The rotor of our small brushless motor needs a part that carries its magnets and closes their magnetic circuit from behind. Heights are from the motor's mounting face, in mm.

Twelve arc magnets with alternating poles, each 25 degrees wide, are bonded inside it. They are 12.57 across the outside and run from 3.2 to 8.2. The field in the air gap is estimated at 1.06 T; keep the part itself below 1.7 T. An aluminium cap closes the propeller end with a 12.63 spigot, whose full diameter runs from 8.5 to a 14 mm shoulder at 10.0. The two must stay together at full speed. The motor's fixed foot ends at height 2.0 and reaches beneath the part, so leave running clearance.

It spins at up to 50,000 rpm in open air, indoors. Four motors per craft make 16,000 a year.

The circuit needs a soft magnetic steel. Free-cutting 11SMnPb30 is one, and it turns quickly from tube, with bore and end face cut in the same chucking. Blackening protects it indoors.

The bore is 12.6 mm. That leaves a thin glue gap round the magnets and a 0.03 mm press on the cap's spigot. The outside is 14 mm, level with the cap's shoulder. The wall is thus 0.7 mm, and I estimate about 1.6 T in it, to be confirmed on the first motors.

The ring runs from 2.7 to 10.0 mm. It overhangs the magnets at both ends, which gives the flux more steel, and clears the fixed foot by 0.7 mm. A 0.2 mm chamfer in the bore at the cap end starts the press.

Spin is no problem: at 35 m/s the ring's own hoop stress is 7,850 × 35², about 10 MPa.

CAD program (build123d, mm):

```python
"""Flux ring."""

from build123d import *

EDGE = 0.1
BELL_D, RING_BORE, RING_START, RING_END = 14.0, 12.6, 2.7, 10.0  # the ring's wall carries the magnets' flux below 1.7 T


def turned(profile):
    """A solid of revolution about z from its (radius, z) corners."""
    with BuildPart() as part:
        with BuildSketch(Plane.XZ):
            Polygon(*profile, align=None)
        revolve(axis=Axis.Z)
    return part.part


bore, outside = RING_BORE / 2, BELL_D / 2

result = turned([(bore, RING_START), (outside, RING_START), (outside, RING_END), (bore + 2 * EDGE, RING_END), (bore, RING_END - 2 * EDGE)])
```
